- Mounts the electronics inside a bench robot's column, so that they can be wired on a table and put in as one unit.
- Goes in through the column's open back, 128 mm wide. It rests on four lugs with M3 threads at y = ±56, heights 0 and 180 (datum: the lower pair). The lugs' seats are milled between shoulders 125 mm apart.
- Carries two servo drivers, each 110 × 56, four M3 at ±51.5 and ±22, which shed their heat into it; a 110 × 88 circuit board, M3 at ±50.5 and ±39.5; and a terminal block, M3 at ±41.
- Also holds two M4 earth points and two M4 cable clamps.
- In front stand two 60 mm square motors, centred on y = 0: one 4.8 mm away (2.8 mm when it is slid right back to tighten its belt), up to height 82, the other 1.5 mm away, from 87 to 201. Over the upper one come its bracket, 74 wide and 1 mm away, from 201 to 211, and a gear case, 60 wide and 1.5 mm away, up to 250. Behind, the cover leaves 24 mm.
- Motor cables up to 6 mm thick must cross from the drivers to the front.
- 150 a year.

A flat plate does it all: 124 wide, so it passes the opening with 2 mm each side and enters the lugs' seats with 0.5 mm each side, and 305 high. With no bends it needs only the laser and a drilling jig.

I take 3 mm steel. An M3 thread gets six turns in it, so fourteen tapped holes hold drivers, board and block without nuts, and all their screws go in from one side. The sheet also spreads the drivers' heat and joins the earth points.

From the bottom up come the terminal block, the lower driver, the upper driver and the board, so supply enters below. The drivers stand 48 mm apart. In that gap a notch 32 high and 30 deep is cut into each edge, and the motor cables cross there. The notches have 4 mm corners.

Earth points and clamps use through holes with nuts, out at the sides and clear of the motors. The plate is zinc plated.

The model, in FreeCAD:

```python
"""Carrier. It lies flat: x runs across the column (the brief's y), and y runs up, with the lower lugs at y = 110; z = 0 is the front, toward the motors."""

import FreeCAD as App
import Part
from FreeCAD import Vector

CLEAR = {3: 3.4, 4: 4.5, 5: 5.5}
CARRIER_CLAMP_Y = 42.5
CARRIER_CLAMP_Z = 288
CARRIER_T = 3
CARRIER_W = 124
CARRIER_Z = (82, 387)
LUG_Y = 56
LUG_Z = (110, 290)
NOTCH_Y, NOTCH_Z = 32, (186, 218)  # the motors' cables pass the carrier here
EARTH_Y = 56
EARTH_Z = 92
BOARD_W = 110
BOARD_H = 88
BOARD_Z = 342
BOARD_EDGE = 4.5
BLOCK_Z = 94
BLOCK_SCREW = 41
SERVO_Z = (150, 254)
SERVO_SCREW = (51.5, 22)


def disc(d, *centres):
    return [Part.makeCylinder(d / 2, CARRIER_T, Vector(x, y, 0)) for x, y in centres]


def panel(a0, a1, b0, b1, r):
    box = Part.makeBox(abs(a1 - a0), abs(b1 - b0), CARRIER_T, Vector(min(a0, a1), min(b0, b1), 0))
    upright = [e for e in box.Edges if abs(e.Vertexes[0].Z - e.Vertexes[1].Z) > 0.001]
    return box.makeFillet(r, upright)


CARRIER_SCREWS = [(s * LUG_Y, z) for z in LUG_Z for s in (1, -1)]
SERVO_SCREWS = [(a * SERVO_SCREW[0], b * SERVO_SCREW[1]) for a in (1, -1) for b in (1, -1)]
BOARD_SCREWS = [(a * (BOARD_W / 2 - BOARD_EDGE), b * (BOARD_H / 2 - BOARD_EDGE)) for a in (1, -1) for b in (1, -1)]
CARRIER_HOLES = {
    "standoffs": [(a, BOARD_Z + b) for a, b in BOARD_SCREWS],
    "servo drivers": [(a, z + b) for z in SERVO_Z for a, b in SERVO_SCREWS],
    "terminal block": [(s * BLOCK_SCREW, BLOCK_Z) for s in (1, -1)],
}  # all tapped M3, through
CARRIER_CLAMPS = [(s * CARRIER_CLAMP_Y, CARRIER_CLAMP_Z) for s in (1, -1)]
CARRIER_EARTHS = [(s * EARTH_Y, EARTH_Z) for s in (1, -1)]

carrier = panel(-CARRIER_W / 2, CARRIER_W / 2, *CARRIER_Z, 3)
cuts = [panel(s * NOTCH_Y, s * CARRIER_W, *NOTCH_Z, 4) for s in (1, -1)]
cuts += disc(CLEAR[3], *CARRIER_SCREWS) + disc(CLEAR[4], *CARRIER_EARTHS, *CARRIER_CLAMPS)
for centres in CARRIER_HOLES.values():
    cuts += disc(3, *centres)

result = carrier.cut(cuts)
Part.show(result)
```
